- Two jobs in a robot's wrist: it closes the rear of the pitch drive, and it is the second bearing of the hand, opposite the drive's output.
- Datum: the drive's rear face, 44 mm across. It has four M2.5 screw places 18.5 from the axis, 26° either side of a diameter, and two 2 mm dowels at the same radius, square to that diameter.
- The hand's cheek swings past 4.5 mm away. A bronze bush, 8 outside, is fixed in it and reaches to 0.5 from the datum.
- A fixed cover surrounds the place with a hole of 44.6.
- Motion ±60°, about 110 N sideways on the bush.
- Dry, no regular greasing; 100 a year.

With 4.5 mm between drive and cheek, a separate bearing housing won't fit, so the lid itself is the bearing. It is a 4 mm disc, 44 across, which leaves half a millimetre to the moving cheek.

The bush runs in an 8.03 mm bore over a length of 3.5 mm. A load of 110 N presses it with 110 / (8 x 3.5) = 4 MPa, which is little for bronze at this slow swing. But solid bronze needs a lubricant, and dry it would wear through plain anodising. So the lid's finish is hard anodising filled with PTFE, 0.03 thick. That narrows the bore by about 0.03, so it is milled to 8.06 to end at 8.03, and the dowel holes are plugged meanwhile. The model shows the bore as milled. The two dowels put the bore on the drive's axis, which the screws with their clearance couldn't.

The M2.5 heads are sunk 2.5 deep and lie flush, since the cheek passes over them. That leaves 1.5 mm under each head, so I choose 7075. The disc is laser-cut from plate, and bore, holes and counterbores are then milled in one setting.

The part in build123d (millimetres):

```python
"""Wrist lid. Closes the pitch joint, and is the bearing of the idle cheek.
The origin is on the drive's output face, on its axis. The datum, the drive's rear face, is at z = -55.5, and the lid reaches from there to -59.5."""

import math
from dataclasses import dataclass
from build123d import *

TIGHT = 0.02
CLEARANCE = {2: 2.4, 2.5: 2.9, 3: 3.4, 4: 4.5, 5: 5.5, 6: 6.6, 8: 9, 10: 11}  # ISO 273
CAP_HEAD = {2: 3.8, 2.5: 4.5, 3: 5.5, 4: 7, 5: 8.5, 6: 10, 8: 13, 10: 16}  # ISO 4762
BEARINGS = {"6700": (10, 15, 4, 11.8), "6802": (15, 24, 5, 17.9), "6805": (25, 37, 7, 28.8),
            "6005": (25, 47, 12, 32), "32005": (25, 47, 15, 34)}  # bore, outside, width, inner ring; the ball bearings are sealed (2RS)
WRIST_T = 4
COAT = 0.03  # hard anodising filled with PTFE, which narrows the bore by as much; the dowel holes are plugged meanwhile
ADD = Mode.ADD
CUT = Mode.SUBTRACT
X, Y, Z = Vector(1, 0, 0), Vector(0, 1, 0), Vector(0, 0, 1)


def circle_of(pcd, count, start=0):
    return [polar(pcd / 2, start + 360 * k / count) for k in range(count)]


def polar(radius, angle):
    return radius * math.cos(math.radians(angle)), radius * math.sin(math.radians(angle))


def four(*points):
    return [(s * u, t * v) for u, v in points for s in (1, -1) for t in (1, -1)]


def disc(d, *centres):
    with BuildSketch() as s:
        with Locations(*(centres or [(0, 0)])):
            Circle(d / 2)
    return s.sketch


def pad(along, a, b, *outlines, mode=ADD):
    """Extrudes outlines from a to b along "x" (drawn in y, z), "y" (in x, z), "z", or the z of a location."""
    if isinstance(along, str):
        plane, way = {"x": (Plane.YZ.offset(min(a, b)), X), "y": (Plane.XZ.offset(-min(a, b)), Y), "z": (Plane.XY.offset(min(a, b)), Z)}[along]
    else:
        plane, way = Plane(along).offset(min(a, b)), Plane(along).z_dir
    with BuildSketch(plane) as s:
        for outline in outlines:
            add(outline)
    extrude(s.sketch, amount=abs(b - a), dir=way, mode=mode)


def pocket(along, a, b, *outlines):
    pad(along, a, b, *outlines, mode=CUT)


def drill(along, a, b, d, *centres):
    pocket(along, a, b, disc(d, *centres))


def screw_holes(along, head, far, d, centres, sink=0):
    drill(along, head, far, CLEARANCE[d], *centres)
    if sink:
        drill(along, head, head + math.copysign(sink, far - head), CAP_HEAD[d] + 0.6, *centres)


@dataclass
class Frame:
    size: int
    gear: tuple  # outside, bolt circle, screw, screws, ratio
    output: tuple  # flange, bolt circle, screw, dowel
    lengths: tuple  # mounting plate, output's nose, crossed rollers, spline, bearing plate, stator with its windings, brake, room for the drive
    bearing: str
    stator: float
    tube: tuple  # outside, wall, length of its bush
    cables: tuple  # the harness, its thickest strand, and the leads of motor and brake
    watts: int
    grams: tuple  # gear unit, motor, brake, drive

    def __post_init__(self):
        gear_d, pcd, self.screw, count, _ = self.gear
        self.dowel = self.output[3]
        self.d = gear_d + 4
        self.z_end = -(sum(self.lengths[1:]) + BEARINGS[self.bearing][2] + BEARING_LIP + CAP_WALL + CODE_ROOM)  # all but the mounting plate
        self.rear = four(polar(pcd / 2 + 1, 26))  # screw places of size 11, 26 degrees either side of x
        self.pins = circle_of(pcd + 2, 2, 360 / count)


REAR_WAY = 11.5
CAP_WALL = 3.5
BEARING_LIP = 1
CODE_ROOM = 2.5
WRIST_CABLE = 2.7
F11 = Frame(11, (40, 35, 2.5, 4, 100), (24, 17, 2.5, 2), (4, 5.5, 6, 7, 0.5, 14, 4, 7.5), "6700", 30, (6, 0.5, 4), (WRIST_CABLE, WRIST_CABLE, 1.7, 0.8), 50, (95, 62, 14, 8))


def rear_seat(f, at, t, sink=0, bore=REAR_WAY):
    """In the plate that closes a joint's end cap. Two dowels centre it and take the torque."""
    drill(at, f.z_end - t, f.z_end, bore)
    drill(at, f.z_end - t, f.z_end, f.dowel + TIGHT, *f.pins)
    screw_holes(at, f.z_end - t, f.z_end, f.screw, f.rear, sink)


with BuildPart() as p:
    pad("z", F11.z_end - WRIST_T, F11.z_end, disc(F11.d))
    rear_seat(F11, Location(), WRIST_T, F11.screw, 8.03 + COAT)  # the bore as milled; it ends at 8.03

result = p.part
```
